A sampling needle must yield upward against a spring; this part carries it on the machine's moving arm. Datum is the needle's upright axis at the height of the arm, a level 6 mm post that comes from the rear and ends 11 mm behind the axis. A notch in the post's right side, seen from the front, takes an M3 set screw 15 mm behind the needle's axis; its flat floor is 2.5 mm from the post's axis. On the axis sit a 5 mm guide tube, 28 mm below datum to 6 mm above, with a 4 mm stem sliding in it; a 7.2 mm spring that presses up at 6 mm below; and the needle's 8 mm hub, which rests 8 mm above. A guide strip, 10 mm wide, needs backing 9 mm behind the axis, with M3 screws 16 and 28 mm up. A hose loop, 20 mm wide inside, is screwed to both sides with M3, 5 mm behind the axis and 4 mm up. A wall stands 25.5 mm behind the axis. Thrust is 60 N upward; solvent drips on it. 150 a year, each replaceable without realignment.

Several small bores and threads have to be true to one another, so this is one milled block, in free-cutting brass C360, nickel plated against solvent and tarnish.

The base is 20 × 28 × 14 mm: as wide as the hose loop, with spring below and hub above on flat faces. At the rear a 10 × 11 mm upright rises to 34 mm above datum and backs the guide strip past its upper screw.

The guide tube's bore is 5.1 mm and 12 mm deep. The last 2 mm are only 4.2 mm, and this shoulder takes the thrust when the needle reaches its stop: 60 N on 5.8 mm², about 10 MPa.

The post's bore is 9 mm deep with a flat floor, and an M3 set screw enters from the side. Pushed home, the post always gives the same distance to the needle. The two bores end 8.4 mm apart; the hole for the loop's screws crosses between them, 0.95 mm from the guide tube's bore.

CAD program (OpenSCAD, mm):

```openscad
// Holder. Its origin is on the needle's axis at the base's underside, 6 mm below the datum; Y points to the rear, Z up.

$fn = 96;
eps = 0.01;

GAP = 0.2;  // the stem's play in the hole above its guide tube
LEAD_IN = 0.3;
POST_Z = 250;
NEEDLE_POST_D = 6;
NEEDLE_POST_Y = [11, 43];
REAM_STOCK = 0.2;  // what a reamer takes out
REAM_SHORT = 0.5;  // how far it stops short of a floor
HOLDER_W = 20;
HOLDER_F = -8;
HOLDER_B = 20;
HOLDER_BOTTOM = 244;
HOLDER_TOP = 258;
UPRIGHT_W = 10;
UPRIGHT_F = 9;
UPRIGHT_TOP = 284;
LOOP_Z = 254;
LOOP_SCREW_Y = 5;
STEM_D = 4;
STEM_TRAVEL = 6;
STEM_GUIDE_D = 5;  // the guide lies inside the spring
STEM_GUIDE_L = 34;
SLIP = 0.1;  // the play of a brazed, glued or slipped-on seat
HEAD_Z = 197;
HEAD_H = 19;

HOLDER_H = HOLDER_TOP - HOLDER_BOTTOM;
POST_BORE = HOLDER_B - NEEDLE_POST_Y[0];
STEM_GUIDE_Z = HEAD_Z + HEAD_H + STEM_TRAVEL;
STEM_GUIDE_SEAT = STEM_GUIDE_Z + STEM_GUIDE_L - HOLDER_BOTTOM;

// The holes start at the origin and go into the part along +Z.
module drill(d, depth) {
    translate([0, 0, -eps])
        cylinder(d = d, h = depth + eps);
}

module lead_in(d) {
    translate([0, 0, -eps])
        cylinder(r1 = d / 2 + LEAD_IN + eps, r2 = d / 2, h = LEAD_IN + eps);
}

// A fitting hole with its lead-in.
module ream(d, depth) {
    drill(d, depth);
    lead_in(d);
}

// A reamed hole with a flat floor to seat on.
module blind_seat(d, depth) {
    drill(d, depth - REAM_SHORT);
    drill(d - REAM_STOCK, depth);
}

module holder_outline() {
    hull()
        for (s = [-1, 1]) {
            translate([s * (HOLDER_W / 2 - 2), HOLDER_F + 2]) circle(r = 2);
            translate([s * (HOLDER_W / 2 - 1), HOLDER_B - 1]) circle(r = 1);
        }
}

difference() {
    union() {
        linear_extrude(HOLDER_H) holder_outline();
        translate([-UPRIGHT_W / 2, UPRIGHT_F, 0])
            cube([UPRIGHT_W, HOLDER_B - UPRIGHT_F, UPRIGHT_TOP - HOLDER_BOTTOM]);
    }

    // stem and its guide tube
    drill(STEM_D + GAP, HOLDER_H + eps);
    ream(STEM_GUIDE_D + SLIP, STEM_GUIDE_SEAT);

    // needle post
    translate([0, HOLDER_B, POST_Z - HOLDER_BOTTOM]) rotate([90, 0, 0]) {
        blind_seat(NEEDLE_POST_D, POST_BORE);
        lead_in(NEEDLE_POST_D);
    }

    // post's clamping screw
    translate([HOLDER_W / 2, HOLDER_B - 5, POST_Z - HOLDER_BOTTOM]) rotate([0, -90, 0])
        drill(3, HOLDER_W / 2);

    // loop screws
    translate([HOLDER_W / 2, LOOP_SCREW_Y, LOOP_Z - HOLDER_BOTTOM]) rotate([0, -90, 0])
        drill(3, HOLDER_W + eps);

    // guide screws
    for (z = [8, 20])
        translate([0, UPRIGHT_F, HOLDER_H + z]) rotate([-90, 0, 0])
            drill(3, HOLDER_B - UPRIGHT_F + eps);
}
```
